A drone's controller board carries the gyro that steadies the flight, so it must not feel motor shake of 240 Hz and more. The board is 1.6 mm thick, weighs under 15 g and has four 3 mm holes; an M2 screw passes through the middle of each. Nuts, 4 mm across flats, sit on the screw above and below the board and may be placed to suit. Each hole needs a soft mount that keeps the board from touching screw or nuts, and that stays in the hole while the board is handled. That makes 20,000 mounts a year.

One soft piece has to separate the board from the screw sideways and from both nuts. Compression-moulded silicone does that, and stretches enough to be pushed into the hole by hand.

The 3 mm neck fills the board's hole. The bore fits the 2 mm screw only in the last 0.5 mm at each end. Between these it is 2.4 mm wide, so the neck is a 0.3 mm sleeve of rubber that stands 0.2 mm clear of the screw all round. The soft silicone stretches off the pin that forms this wider bore. Above and below, lips 4.4 mm wide keep the grommet in place. The nuts, 4 mm across flats, reach a little past the 3.6 mm ends that they press on, but the lips' thickness keeps them off the board.

Each lip is 2 mm thick. Most of the rubber is therefore where the nuts press, and the board floats between two cushions. The whole piece is 5.6 mm long, which sets the distance between the nuts. The lips narrow to 3.6 mm at their ends, so either end can lead through the hole, and the grommet has no wrong way up.

The silicone is very soft, 10 Shore A (about 0.4 MPa), to keep the motors' shake from the gyro. Shake of 240 Hz is reduced only if the board rings below 170 Hz. In common silicone of 40 Shore A (about 1.7 MPa), eight lips with some 5.5 mm² at work over 2 mm would give 8 x 1.7 x 5.5 / 2 = 37 N/mm, on which a 15 g board rings at about 250 Hz; a neck tight on the screw would be stiffer still sideways. The soft silicone gives 8 x 0.4 x 5.5 / 2 = 8.8 N/mm, and with the neck clear of the screw the lips shear sideways, which is no stiffer. With a 15 g board that brings the ringing down to about 120 Hz and lets roughly a third of the shake through at 240 Hz, less above. A lighter board rings higher: at 8 g it reaches nearly 170 Hz, and next to nothing is gained at 240 Hz. The finished board must therefore be weighed, and a light one brought up to nearly 15 g with a small weight stuck to it; samples should be shaken with the real board.

The part in CadQuery (millimetres):

```python
"""Board grommet, in silicone of 10 Shore A."""

import cadquery as cq

M2 = 2
BOARD_T = 1.6
BOARD_HOLE = 3
GROMMET_D, GROMMET_LIP = 4.4, 2
GROMMET_BORE, GROMMET_END = 2.4, 0.5  # only the ends fit the screw; the neck stands clear of it

r, neck, tall = GROMMET_D / 2, BOARD_HOLE / 2, BOARD_T + GROMMET_LIP

# the half section, from rows of radius, z
result = (
    cq.Workplane("XZ")
    .polyline([
        (M2 / 2, -GROMMET_LIP),
        (r - 0.4, -GROMMET_LIP),
        (r, -GROMMET_LIP + 0.8),
        (r, 0),
        (neck, 0),
        (neck, BOARD_T),
        (r, BOARD_T),
        (r, tall - 0.8),
        (r - 0.4, tall),
        (M2 / 2, tall),
        (M2 / 2, tall - GROMMET_END),
        (GROMMET_BORE / 2, tall - GROMMET_END),
        (GROMMET_BORE / 2, GROMMET_END - GROMMET_LIP),
        (M2 / 2, GROMMET_END - GROMMET_LIP),
    ])
    .close()
    .revolve(360, (0, 0, 0), (0, 1, 0))
)
```
